A forearm shell anchors the five closing wires of a wrist-driven artificial hand. Measured from the wrist axis, it turns between the palm's ears, whose inner faces are at y = ±39.5 mm, on 5 mm posts with 10.5 mm heads on the skin side and 1 mm washers. It fits a wrist 60 mm wide and a forearm 80 mm wide at 110 mm back, and may extend 130 mm back. The wires leave 35.7 mm above the axis at y = 0, ±8 and ±16, each from a sliding six-sided pin, 6 wide, 7.8 high and 26 long, with its nose 75 mm back. A 2.9 × 19 tapping screw from behind draws each pin 7 mm. One wire may pull 130 N; the front presses on the wrist with an estimated 340 N, over 3 mm of foam. A 50 mm strap holds the rear down with 170 N. Sweat, 70 °C; 100 a year.

The shell is bent hardest where its front bears on the wrist, so that region sets the thickness and the print direction. It is ABS, which stands 70 °C, filament printed open side down so that the layers run along the roof. The roof is 6.5 mm thick from 40 mm behind the axis forward and thins to 3 mm by 78 mm back. Vent ends and front notches are rounded, because cracks would start there; the skin-side front edge has a 1.5 mm radius.

The arms are 5 mm thick, with the post heads in recesses 2 mm deep, clear of the wrist bones. Their outer faces leave 1.2 mm to the ears for the washer.

A 43 mm wide block carries the five pins in bores with 0.3 mm of side play. Their pitched roofs print without support, and 1.4 mm of wall stands between neighbours. A 4 mm floor takes the screw heads. The side slots are 55 mm long for the 50 mm strap.

The model, in CadQuery:

```python
"""Gauntlet."""

import math
import cadquery as cq

SCREW_HOLE = 3.2
LEAD_IN = 0.4
KNUCKLE_W = 90
POST_HOLE = 5.2
POST_HEAD_D = 10.5
WRIST_HEAD_SINK = 2  # the heads lie below the faces that meet the wrist bones
EAR_T = 5.5
ARM_T = 5
ARM_R = 9
WASHER_T = 1
WRIST_PLAY = 0.2
EAR_OUT = KNUCKLE_W / 2
EAR_IN = EAR_OUT - EAR_T
ARM_OUT = EAR_IN - WASHER_T - WRIST_PLAY
ARM_IN = ARM_OUT - ARM_T
CUFF_RIM, CUFF_WALL, CUFF_END = -ARM_R, 3, -112
CUFF_ROOF, CUFF_ROOF_X = 6.5, -40  # the roof is thicker from here forward, where it bears on the wrist
CUFF_HAUNCH = 0.25  # the inside's fullness is less by this, which carries that thickness down past the ends of vent and slots
CUFF_ROWS = [(-114, 44.5, 32, 2.3), (-103.5, 44.3, 31.9, 2.3), (-93, 43.9, 31.7, 2.3), (-82.5, 43.4, 31.4, 2.3),
             (-72, 42.7, 31, 2.25), (-61.5, 41.8, 30.4, 2.2), (-51, 40.5, 29.5, 2.2), (-40.5, 38.8, 28.3, 2.2),
             (-30, 37, 27.1, 2.2), (-19.5, 36.8, 26.2, 2.25), (-9, 39, 26, 2.6), (1.5, 39.8, 26, 3.6), (12, 39.8, 26, 4.2)]
CUFF_FRONT = [(-12.5, 0), (-18.5, 22.5), (-15, 27.5), (-6, ARM_IN)]
DIAMONDS = [[(-22.5, 0), (-26, 6.6), (-31.1, 17.5), (-33.5, 17.3), (-31.7, 8), (-34, 0)],
            [(-47.3, 0), (-51.5, 6.8), (-54.8, 13.8), (-56.2, 13.6), (-54.7, 6), (-57, 0)]]
VENT_PEAK_R = 12  # the front vent's peak, at the narrowest place of the bridge over the wrist
VENT_END_R, NOTCH_R = 1.2, 5  # the roots of that bridge: the vent's ends, and the notches between front edge and arms
TOP_SLOT_X, TOP_SLOT_Y, TOP_SLOT_L, TOP_SLOT_W = -59, 24.5, 46, 4
SIDE_SLOT_X, SIDE_SLOT_Z, SIDE_SLOT_L, SIDE_SLOT_W, SIDE_SLOT_TILT = -65, 13.4, 55, 5.4, 3
WRIST_EDGE_R = 1.5
SKIN_EDGE_R = 1
BLOCK_W, BLOCK_FRONT, BLOCK_TOP, BLOCK_FLOOR = 43, -78, 41.4, 4
PIN_Y = {"thumb": 16, "index": 8, "middle": 0, "ring": -8, "little": -16}
PIN_Z = 35.7
PIN_W, PIN_H, PIN_FLAT, PIN_PLAY = 6, 7.8, 3, 0.3  # a hexagon taller than its bore is wide, so that it can't turn, with a roof that prints unsupported; play on each side


def flipped(points, side=-1):
    return [(x, side * y) for x, y in points]


def arch(x, half, base, top, fullness):
    """Half a superellipse across X, from one rim over the top to the other."""
    turns = [k * math.pi / 400 for k in range(1, 400)]
    fine = [cq.Vector(x, math.copysign(half * abs(math.cos(t)) ** (2 / fullness), math.cos(t)), base + (top - base) * math.sin(t) ** (2 / fullness)) for t in turns]
    fine = [cq.Vector(x, half, base), *fine, cq.Vector(x, -half, base)]
    run = [0]
    for a, b in zip(fine, fine[1:]):
        run.append(run[-1] + (b - a).Length)
    points = [fine[0]]
    for k in range(1, 12):
        s = run[-1] * k / 12
        i = max(j for j, length in enumerate(run) if length <= s)
        points.append(fine[i] + (fine[i + 1] - fine[i]) * ((s - run[i]) / (run[i + 1] - run[i])))
    points.append(fine[-1])
    rise = cq.Vector(0, 0, math.copysign(run[-1] / 12, top - base))
    return cq.Edge.makeSpline(points, tangents=[rise, rise * -1], parameters=list(range(13)), scale=False)


def vault(rows, rim, side_wall=0, top_wall=0):
    """The smooth body through the rows, or the room that those walls leave in it."""
    arches = [arch(x, half - side_wall, rim - top_wall / 10, top - top_wall, n) for x, half, top, n in rows]
    wires = [cq.Wire.assembleEdges([edge, cq.Edge.makeLine(edge.endPoint(), edge.startPoint())]) for edge in arches]
    return cq.Workplane(obj=cq.Solid.makeLoft(wires))


def pivot_bore(d, y0, y1):
    """A hole along Y with a lead-in at both mouths."""
    r, mouth = d / 2, d / 2 + LEAD_IN
    return (
        cq.Workplane("XY")
        .polyline([(0, y0), (mouth, y0), (r, y0 + LEAD_IN), (r, y1 - LEAD_IN), (mouth, y1), (0, y1)])
        .close()
        .revolve(360, (0, 0, 0), (0, 1, 0))
    )


def pin_outline(play=0):
    side, shoulder, ridge = PIN_W / 2 + play, PIN_FLAT / 2 + 0.65 * play, PIN_H / 2 + 1.1 * play
    return [(side, -shoulder), (side, shoulder), (0, ridge), (-side, shoulder), (-side, -shoulder), (0, -ridge)]


def shell_faces(shell):
    """The cuff's inner and outer face."""
    largest = sorted(shell.faces().vals(), key=lambda face: face.Area())[-2:]
    return sorted(largest, key=lambda face: face.BoundingBox().zmax)


def arm_room():
    """The hollow for the wearer's forearm; its walls thicken into the arms, and its roof ahead of the tensioner block."""
    shares = [max(0, min(x, CUFF_ROOF_X) - BLOCK_FRONT) / (CUFF_ROOF_X - BLOCK_FRONT) for x, *_ in CUFF_ROWS]
    rows = [(x, min(half, ARM_IN + CUFF_WALL - 0.5) if x > -25 else half, top - share * (CUFF_ROOF - CUFF_WALL), n - share * CUFF_HAUNCH)
            for (x, half, top, n), share in zip(CUFF_ROWS, shares)]
    return vault(rows, CUFF_RIM, CUFF_WALL, CUFF_WALL)


# tensioner block
block = (
    cq.Workplane("YZ", origin=(CUFF_END - 1, 0, BLOCK_TOP - 11))
    .rect(BLOCK_W, 22)
    .extrude(BLOCK_FRONT - CUFF_END + 1)
    .edges("|X")
    .fillet(3)
    .faces(">X")
    .edges()
    .fillet(0.8)
)
gauntlet = vault(CUFF_ROWS, CUFF_RIM).union(block).cut(arm_room())

# rear edge, with round corners
bounds = (
    cq.Workplane("XY")
    .box(150, 100, 80, centered=(False, True, False))
    .edges("|Y")
    .fillet(12)
    .translate((CUFF_END, 0, CUFF_RIM - 1))
)
gauntlet = gauntlet.intersect(bounds)

# arms that sweep down to the pivots
crown, notch, *arm = CUFF_FRONT
eye = [(ARM_R * math.cos(math.radians(a)), ARM_R * math.sin(math.radians(a))) for a in (-80, -4, 72)]
sweep_down = (
    cq.Workplane("XZ", origin=(0, 1 - notch[1], 0))
    .moveTo(*eye[0])
    .threePointArc(eye[1], eye[2])
    .spline([(notch[0], 23)], tangents=[(-eye[2][1], eye[2][0]), (-1, 2)], includeCurrent=True)
    .lineTo(notch[0], 30)
    .lineTo(15, 30)
    .lineTo(15, CUFF_RIM - 1)
    .lineTo(-5, CUFF_RIM - 1)
    .close()
    .extrude(25)
)
gauntlet = gauntlet.cut(sweep_down).cut(sweep_down.mirror("XZ"))

# front edge, and the flat faces of the arms
points = [cq.Vector(x, y, 0) for x, y in (notch, *arm)]
bend = (points[1] - points[0]).Length
tip = bend + (points[2] - points[1]).Length
flank = cq.Edge.makeSpline(points, tangents=[cq.Vector(0.4, 1, 0), cq.Vector(1, 0, 0)], parameters=[0, bend, tip])

# the notch's round touches the flank at u, and the front edge's arc about the hub
rise = crown[0] - notch[0]
crown_r = (notch[1] ** 2 + rise ** 2) / (2 * rise)
hub = cq.Vector(crown[0] - crown_r, 0, 0)
low, high = 0, bend
for _ in range(50):
    u = (low + high) / 2
    touch = flank.positionAt(u, mode="parameter")
    along = flank.tangentAt(u, mode="parameter")
    centre = touch + cq.Vector(along.y, -along.x, 0) * NOTCH_R
    if (centre - hub).Length < crown_r + NOTCH_R:
        low = u
    else:
        high = u
root = hub + (centre - hub).normalized() * crown_r
middle = centre + (touch + root - centre * 2).normalized() * NOTCH_R

half_front = [
    cq.Edge.makeThreePointArc(root, middle, touch),
    flank.trim(u, tip),
    cq.Edge.makeLine(points[-1], cq.Vector(15, ARM_IN, 0)),
]
outline = cq.Wire.assembleEdges([
    cq.Edge.makeThreePointArc(cq.Vector(root.x, -root.y, 0), cq.Vector(*crown, 0), root),
    *half_front,
    cq.Edge.makeLine(cq.Vector(15, ARM_IN, 0), cq.Vector(15, -ARM_IN, 0)),
    *[edge.mirror("XZ") for edge in reversed(half_front)],
])
front = cq.Face.makeFromWires(outline)
gauntlet = gauntlet.cut(cq.Workplane(obj=front).extrude(50).translate((0, 0, CUFF_RIM - 1)))
flats = (
    cq.Workplane("XY", origin=(0, 0, CUFF_RIM - 1))
    .pushPoints([(0, ARM_OUT + 5), (0, -ARM_OUT - 5)])
    .rect(44, 10)
    .extrude(50)
)
gauntlet = gauntlet.cut(flats)

# vents
for half, peak_r, end_r in zip(DIAMONDS, (VENT_PEAK_R, 2), (VENT_END_R, 0.5)):
    vent = cq.Face.makeFromWires(cq.Wire.makePolygon([cq.Vector(x, y, 0) for x, y in half + flipped(half[-2:0:-1])], close=True))
    vent = vent.fillet2D(15, [v for v in vent.Vertices() if 1 < abs(v.Y) < 10])
    vent = vent.fillet2D(peak_r, [max(vent.Vertices(), key=lambda v: v.X)])
    vent = vent.fillet2D(2, [v for v in vent.Vertices() if abs(v.Y) < 0.01])
    vent = vent.fillet2D(end_r, [v for v in vent.Vertices() if abs(v.Y) > 13])
    gauntlet = gauntlet.cut(cq.Workplane(obj=vent).extrude(40).translate((0, 0, 12)))
top_slots = (
    cq.Workplane("XY", origin=(0, 0, 12))
    .pushPoints([(TOP_SLOT_X, TOP_SLOT_Y), (TOP_SLOT_X, -TOP_SLOT_Y)])
    .slot2D(TOP_SLOT_L, TOP_SLOT_W)
    .extrude(40)
)
gauntlet = gauntlet.cut(top_slots)
gauntlet = gauntlet.newObject(
    [edge for face in shell_faces(gauntlet) for vent in face.innerWires() for edge in vent.Edges()]
).fillet(0.5)

# strap slots
strap = (
    cq.Workplane("XZ", origin=(SIDE_SLOT_X, 0, SIDE_SLOT_Z))
    .slot2D(SIDE_SLOT_L, SIDE_SLOT_W, -SIDE_SLOT_TILT)
    .extrude(50, both=True)
)
strap_seams = cq.Compound.makeCompound(strap.edges("|Y").vals())


def on_strap_mouth(edge):
    """Whether the edge lies on a strap slot's wall, but not where its flats meet its round ends."""
    spot = cq.Vertex.makeVertex(*edge.positionAt(0.5).toTuple())
    return strap.val().distance(spot) < 0.01 < strap_seams.distance(spot)


gauntlet = gauntlet.cut(strap)
gauntlet = gauntlet.newObject([edge for edge in gauntlet.edges().vals() if on_strap_mouth(edge)]).fillet(0.5)

outside = shell_faces(gauntlet)[1].outerWire().Edges()
gauntlet = gauntlet.newObject(
    [edge for edge in outside if edge.positionAt(0.5).x > notch[0] and edge.positionAt(0.5).z > ARM_R]
).fillet(0.5)
inside = shell_faces(gauntlet)[0].outerWire().Edges()
gauntlet = gauntlet.newObject(
    [edge for edge in inside if edge.positionAt(0.5).x > notch[0]]
).fillet(WRIST_EDGE_R)  # the edge that bears on the wrist
inside, outside = (face.outerWire().Edges() for face in shell_faces(gauntlet))
gauntlet = gauntlet.newObject(
    [edge for edge in inside if edge.positionAt(0.5).x < TOP_SLOT_X / 2]
    + [edge for edge in outside if edge.positionAt(0.5).z < CUFF_RIM + 0.001]
).fillet(SKIN_EDGE_R)  # the rims and the rear edge

# bores for the pins
for y in PIN_Y.values():
    bore = (
        cq.Workplane("YZ", origin=(CUFF_END + BLOCK_FLOOR, y, PIN_Z))
        .polyline(pin_outline(PIN_PLAY))
        .close()
        .extrude(BLOCK_FRONT - CUFF_END)
    )
    gauntlet = gauntlet.cut(bore)
rear = cq.Plane(origin=(CUFF_END, 0, PIN_Z), xDir=(0, 1, 0), normal=(-1, 0, 0))
gauntlet = (
    gauntlet.copyWorkplane(cq.Workplane(rear))
    .pushPoints([(y, 0) for y in PIN_Y.values()])
    .cskHole(SCREW_HOLE, SCREW_HOLE + 2 * LEAD_IN, 90, depth=BLOCK_FLOOR + 1)
)

for side in (1, -1):
    gauntlet = gauntlet.cut(pivot_bore(POST_HOLE, *sorted((side * (ARM_IN + WRIST_HEAD_SINK), side * ARM_OUT))))
    head = (
        cq.Workplane("XZ", origin=(0, side * (ARM_IN + WRIST_HEAD_SINK), 0))
        .circle(POST_HEAD_D / 2 + 0.3)
        .extrude(side * 2 * WRIST_HEAD_SINK)
    )
    gauntlet = gauntlet.cut(head)

result = gauntlet
```
